Rotor shaft of a 6000 rpm servo motor, 10,000 a year. Datum: mounting face and axis; plus is to the rear.

- Drive end, −23 to 0: 11 k6, key 4 × 4 × 16, M4 thread 10 deep.
- Optional seal lip on 12 mm, from 1 to 6.
- Front bearing, bore 12: 7.5 to 17.5, held by a DIN 471 12 × 1 circlip in front.
- From 22.6 to 81.4: ring, two rotor hubs of 25.4, ring; bores 14 H7, bonded. Ring 4 wide. One 3 × 3 × 12 key in each hub's middle, at 0° and 187.5° from the drive key.
- Rear bearing, bore 10: 89 to 97.
- Encoder: 1:3 taper, 7 mm wide at the end face, 102. Its M3 screw reaches in to 90.
- Loads: 4.74 N m; 250 N sideways at −11.5, 100 N along.

The hubs, the rings and the rear bearing go on from the rear, so the diameters fall from a 16 mm collar: 14 for the hubs, a 12.5 neck, then 10. The collar's other face stops the front bearing.

C45 is ample. The front bearing takes 325 N, which leaves 5.6 N m of bending at the relief under its rear edge: 37 MPa on 11.6 mm. Peak torque gives 39 MPa in the 8.5 mm circle beside the drive keyway. The M4 hole ends before the key has handed over its full torque.

The shaft is turned from both ends. Then the bearing seats and the encoder's taper are ground in one holding, because run-out between them would shake the encoder. Reliefs 0.2 mm deep let the wheel run out at the shoulders.

The hub seat is 13.98, so hubs slide on with room for retaining compound, and the bearing seats are 0.01 over size for a light press. The drive keyway is open at the end. The two hub keyways lie nearly opposite each other, which helps the balance.

The model, in build123d:

```python
"""Shaft."""

from math import hypot, lcm, radians, tan
from build123d import *

LEAD_IN = 0.4
FRONT_BEARING = (12, 32, 10)  # 6201: bore, outside, width
FRONT_BEARING_Y = 7.5
SLOTS, SHEETS, SHEET_T = 12, 100, 0.5
STACK_Y, STACK_L = 27, SHEETS * SHEET_T  # stacked to length within 0.25, with a sheet more or fewer
POLES, ROWS, HUB_L = 8, 2, 25.4
STAGGER = 180 / lcm(SLOTS, POLES)
ROW_ANGLES = (0, 180 + STAGGER)  # each row's key, counted from the drive key
HUB_BORE = 14
HUB_KEY_W = 3
HUB_KEY_L = 12
HUB_KEY_SUNK = 1.8
RING_T = 4
ROTOR_MID = STACK_Y + STACK_L / 2
HUB_Y = ROTOR_MID - HUB_L
ROW_MIDS = [HUB_Y + (row + 0.5) * HUB_L for row in range(ROWS)]
SHAFT_D, SHAFT_L = 11, 23
KEY_W = 4
KEY_L = 16
KEYWAY_DEPTH = 2.5
KEY_PRESS = 0.03  # P9
SHAFT_CLIP_D = 11.5
SHAFT_GROOVE_W = 1.1
SHAFT_GROOVE_Y = FRONT_BEARING_Y - SHAFT_GROOVE_W
END_THREAD_L, END_DRILL_L = 10, 13
COLLAR_D, NECK_D, SHAFT_END = 16, 12.5, 102
BEARING_PRESS, HUB_PLAY = 0.01, 0.02  # hubs and rings slide on and are bonded
RELIEF_W, HUB_RELIEF_W, RELIEF_DEPTH = 2, 1, 0.2  # DIN 509 E 0.4 x 0.2, shorter under the balance ring
TAPER_D, TAPER_TIP, TAPER_L = 7, 5.5, 4.5  # the encoder's 1:3 taper
TAPER_HOLE_L, DRAW_THREAD_L, DRAW_DRILL_L = 5.5, 14, 16.5
REAR_BEARING = (10, 26, 8)  # 6000
REAR_BEARING_Y = 89


def lean(height, angle):
    """What a face gains or loses over a height at a draft angle."""
    return height * tan(radians(angle))


def half_section(*points):
    """A sketch of (radius, z) points, to be revolved about z."""
    with BuildSketch(Plane.XZ) as section:
        with BuildLine():
            Polyline(*points, close=True)
        make_face()
    return section.sketch


def ring_section(bore, outside, length, edge=0, start=0):
    with BuildSketch(Plane.XZ) as section:
        with Locations((bore / 2, start)):
            Rectangle((outside - bore) / 2, length, align=Align.MIN)
        if edge:
            chamfer(section.vertices(), edge)
    return section.sketch


def tapped_hole(d, pitch, thread, drilled):
    """A blind tapped hole that goes down from z = 0."""
    core = (d - pitch) / 2
    with BuildPart() as hole:
        revolve(half_section((0, 0), (d / 2, 0), (d / 2, -thread), (core, -thread), (core, -drilled), (0, -drilled - lean(core, 20))), Axis.Z)
    return hole.part


def relief_points(d, shoulder, way, width=RELIEF_W):
    """A grinding relief from a seat of diameter d to the shoulder; way is the side on which the seat lies."""
    return [(d / 2, shoulder + way * width), (d / 2 - RELIEF_DEPTH, shoulder + way * width * 0.6), (d / 2 - RELIEF_DEPTH, shoulder)]


def shaft_outlines():
    """The shaft's outside from each end to the collar, as (radius, z)."""
    front_seat, rear_seat, hub_seat = FRONT_BEARING[0] + BEARING_PRESS, REAR_BEARING[0] + BEARING_PRESS, HUB_BORE - HUB_PLAY
    collar_start, collar_end = FRONT_BEARING_Y + FRONT_BEARING[2], HUB_Y - RING_T
    hub_end = HUB_Y + ROWS * HUB_L + RING_T + 1
    front = [(SHAFT_D / 2 - LEAD_IN, -SHAFT_L), (SHAFT_D / 2, LEAD_IN - SHAFT_L), (SHAFT_D / 2, 0), (front_seat / 2, 1),
             *relief_points(front_seat, collar_start, -1), (COLLAR_D / 2, collar_start)]
    rear = [(rear_seat / 2 - LEAD_IN, SHAFT_END), (rear_seat / 2, SHAFT_END - 1), *relief_points(rear_seat, REAR_BEARING_Y, 1),
            (NECK_D / 2, REAR_BEARING_Y), (NECK_D / 2, hub_end + 2), (hub_seat / 2, hub_end),
            *relief_points(hub_seat, collar_end, 1, HUB_RELIEF_W), (COLLAR_D / 2, collar_end)]
    return front, rear


front, rear = shaft_outlines()
roots = [front[-2], rear[4], rear[-2]]
with BuildPart() as shaft:
    revolve(half_section((0, -SHAFT_L), *front, *rear[::-1], (0, SHAFT_END)), Axis.Z)
    fillet([e for e in shaft.edges().filter_by(GeomType.CIRCLE) if any(hypot(e.radius - r, e.arc_center.Z - z) < 0.01 for r, z in roots)], 0.4)
    revolve(ring_section(SHAFT_CLIP_D, COLLAR_D, SHAFT_GROOVE_W, start=SHAFT_GROOVE_Y), Axis.Z, mode=Mode.SUBTRACT)
    with Locations(Location((0, 0, -SHAFT_L), (180, 0, 0))):
        add(tapped_hole(4, 0.7, END_THREAD_L, END_DRILL_L), mode=Mode.SUBTRACT)
    # the encoder's taper and draw thread
    revolve(half_section((0, SHAFT_END), (TAPER_D / 2, SHAFT_END), (TAPER_TIP / 2, SHAFT_END - TAPER_L), (TAPER_TIP / 2, SHAFT_END - TAPER_HOLE_L),
                         (0, SHAFT_END - TAPER_HOLE_L - lean(TAPER_TIP / 2, 20))), Axis.Z, mode=Mode.SUBTRACT)
    with Locations((0, 0, SHAFT_END)):
        add(tapped_hole(3, 0.5, DRAW_THREAD_L, DRAW_DRILL_L), mode=Mode.SUBTRACT)
    with BuildSketch(Plane.YZ.offset(SHAFT_D / 2 - KEYWAY_DEPTH)), Locations((0, -SHAFT_L)):
        SlotCenterToCenter(2 * KEY_L, KEY_W - KEY_PRESS, rotation=90)
    extrude(amount=KEY_W, mode=Mode.SUBTRACT)
    for angle, middle in zip(ROW_ANGLES, ROW_MIDS):
        with BuildSketch(Plane.YZ.rotated((0, 0, angle)).offset(HUB_BORE / 2 - HUB_KEY_SUNK)), Locations((0, middle)):
            SlotOverall(HUB_KEY_L, HUB_KEY_W - KEY_PRESS, rotation=90)
        extrude(amount=HUB_KEY_W, mode=Mode.SUBTRACT)

result = shaft.part
```
